- Fixed guide rod of an air slide; it also holds a piston and brings air to the piston's +Z side.
- Datum: middle of the rod, Z along it.
- Plates with inner faces at z ±87.5. Their seats are 4.5 mm deep: 15.5 mm diameter at +Z, 16 mm at −Z, each with a 13 mm hole in its floor.
- Hollow M12 × 1 screw in each end, clamping with 4.2 kN. Its thread starts 3.5 mm inside the rod's end; an O-ring 10 × 1.2 on a 10.5 mm groove lies just before it.
- Piston with a 16 mm bore, sealed by an O-ring 13 × 1.5 at z 0. Its sleeves are pressed inward to 14.7 mm between 6 and 8.5 mm from the middle; thrust 422 N.
- Bushes 16 H7 come to 12.5 mm from the middle as the stop is met; rod seals lie beyond.
- Air at 0.7 MPa, up to 600,000 mm³/s.
- Quantity: 2,000 a year.

Seals and bushes need a hard, smooth surface, so the rod is C45 tube, turned, ground to 15.93 mm, then hard chromed and polished to 16 f7. Starting from tube saves drilling a 6 mm hole through 184 mm.

The air hole sits 11 mm from the middle, 1 mm past the piston's sleeve. It is 3 mm and goes through both walls: 14 mm², or 43 m/s at full flow.

The +Z end is reduced to 15.47 mm for its smaller seat. The rod therefore fits only one way round, and the air goes to the right side. This end must be masked from the chrome, which would add about 0.045 mm and make it 15.515 mm, too big for the 15.5 mm seat.

Each end has a 12.4 mm gland for the screw's O-ring, wider than the thread, so no trace of the tap crosses the sealing face. The small end's wall is 1.5 mm, or 1 mm at the mouth. The end face bears on 46 mm², at 90 MPa under the clamp. Both ends and the step have 20° lead-ins for seals.

CAD program (FreeCAD, mm):

```python
"""Rod. Origin in the middle, along Z. The small end and the air hole, which runs along X, lie toward +Z."""

import math
import FreeCAD as App
import Part
from FreeCAD import Vector

THREAD_D, THREAD_CORE = 12, 11  # M12 x 1
EDGE = 0.3
RAMP_ANGLE = 20  # ISO 3601-2 lead-in, at every edge that squeezes a seal on its way in
DRILL_POINT = 140
STROKE = 50
ROD_SIZE = 16
END_GAP = 2.5  # body to plate, as it meets the bumper at either end of the stroke
BODY_L = 120
ROD_SEAT_DEPTH = 4.5
SMALL_SEAT_D = 15.5  # one seat of each plate takes only a rod's small end, so that the rods must lie opposite ways round
ROD_D = ROD_SIZE - 0.07  # as ground; chromed and polished to Ra 0.2 it is 16 f7, and runs with 0.03 of play
ROD_BORE = 6
SMALL_END_D, ROD_FACE_D = SMALL_SEAT_D - 0.03, 15.1  # the end faces bear on the floors of the plates' seats
ROD_TAPPED, ROD_DRILLED = 18, 20
GLAND_D, GLAND_DEPTH, GLAND_MOUTH_D = 12.4, 4.5, 13  # for the rod screw's O-ring; wider than the thread's root, so that no trace of the tap stays in it
GASKET_GROOVE_D, GASKET_GROOVE_W = 13.6, 2
SWAGE_AT, SWAGE_W, SWAGE_D = 6, 2.5, 14.4  # grooves for the piston's sleeves
AIR_HOLE_AT, AIR_HOLE_D = 11, 3  # through both walls, to pass the air for 500 mm/s
SPAN = BODY_L + STROKE + 2 * END_GAP
ROD_L = SPAN + 2 * ROD_SEAT_DEPTH
SIDES = (-1, 1)


def turned(*corners):
    """A round piece, its (radius, z) outline revolved about Z."""
    points = [Vector(0, r, z) for r, z in corners]
    outline = Part.Face(Part.makePolygon(points + points[:1]))
    return outline.revolve(Vector(0, 0, 0), Vector(0, 0, 1), 360)


def point_length(d):
    """Length of a drill's point."""
    return d / 2 / math.tan(math.radians(DRILL_POINT / 2))


def plain_hole(d, depth, mouth=EDGE, pointed=False):
    """A hole down from z = 0 with a chamfered mouth."""
    r = d / 2
    return turned((0, 0), (r + mouth, 0), (r, -mouth), (r, -depth), (0, -depth - pointed * point_length(d)))


def ramp_length(wide, narrow):
    """Length of a seal's lead-in between two diameters."""
    return (wide - narrow) / 2 / math.tan(math.radians(RAMP_ANGLE))


def seal_bore(d, depth, mouth_d):
    """A bore down from z = 0 with a lead-in for a seal."""
    return turned((0, 0), (mouth_d / 2, 0), (d / 2, -ramp_length(mouth_d, d)), (d / 2, -depth), (0, -depth))


def groove(d, z, width):
    """A ring that cuts a groove down to diameter d, centred on height z."""
    low, high = z - width / 2, z + width / 2
    return turned((d / 2, low), (ROD_D, low), (ROD_D, high), (d / 2, high))


step, end = SPAN / 2, ROD_L / 2
rod = turned(
    (ROD_BORE / 2, -end), (ROD_FACE_D / 2, -end), (ROD_D / 2, ramp_length(ROD_D, ROD_FACE_D) - end),
    (ROD_D / 2, step - ramp_length(ROD_D, SMALL_END_D)), (SMALL_END_D / 2, step),
    (SMALL_END_D / 2, end - ramp_length(SMALL_END_D, ROD_FACE_D)), (ROD_FACE_D / 2, end), (ROD_BORE / 2, end))

rod = rod.cut(groove(GASKET_GROOVE_D, 0, GASKET_GROOVE_W))
for e in SIDES:
    rod = rod.cut(groove(SWAGE_D, e * (SWAGE_AT + SWAGE_W / 2), SWAGE_W))

end_tools = (
    seal_bore(GLAND_D, GLAND_DEPTH, GLAND_MOUTH_D),
    Part.makeCylinder(THREAD_D / 2, ROD_TAPPED, Vector(0, 0, -ROD_TAPPED)),
    plain_hole(THREAD_CORE, ROD_DRILLED, pointed=True),
)
for angle in (0, 180):
    for tool in end_tools:
        placed = tool.translated(Vector(0, 0, end))
        placed.rotate(Vector(0, 0, 0), Vector(1, 0, 0), angle)
        rod = rod.cut(placed)

rod = rod.cut(Part.makeCylinder(AIR_HOLE_D / 2, 2 * ROD_D, Vector(-ROD_D, 0, AIR_HOLE_AT), Vector(1, 0, 0)))

result = rod
Part.show(result)
```
